A surge cartridge shows its state through an opening in its front wall: a green flag when it works, a red marker when it is spent. This part closes the opening.

Sizes are from the opening's centre.
- The opening is 8 mm wide and 4 mm high; both colours must be clear through all of it.
- The chamber behind is 15.2 mm wide between its side walls. One side is open until the cover goes on, so the part can slide in from there.
- Between the front wall and the moving flag there are 2.5 mm of depth, shared with the holder, which will be made to suit.
- A finger pressing from outside must not push it in.
- Air up to 70 °C; it must not feed a flame.
- 300,000 pieces a year.

A flat pane is enough, because the holder and the cover can keep it in place without clips or glue. Clear polycarbonate of class V0 meets the heat and flame demands and stands a finger's push. The pane is injection moulded.

It is 1 thick, which leaves 1.5 of the depth for the holder's wall and play. At 7 high it laps 1.5 behind the front wall above and below the opening. At 15 long it spans the chamber with 0.2 of play, so the side walls locate it endways, and the view stays clear of its edges by 3.5 on each side. Corners of 0.5 help it into its groove. Both faces are plain, and it fits either way round.

CAD program (OpenSCAD, mm):

```openscad
// Window. .

$fn = 96;

PITCH = 18;
HALF = PITCH / 2;
PLAY = 0.2;
CART_HALF = HALF - PLAY;
CART_FLOOR = 1.2;
CART_INSIDE = CART_HALF - CART_FLOOR;
PANE_T = 1;
PANE_H = 7;
CORNER_R = 0.5;

module rounded_rectangle(w, h, r) {
    offset(r = r)
        square([w - 2 * r, h - 2 * r], center = true);
}

translate([0, PANE_T, 0])
    rotate([90, 0, 0])
        linear_extrude(height = PANE_T)
            rounded_rectangle(2 * CART_INSIDE - PLAY, PANE_H, CORNER_R);
```
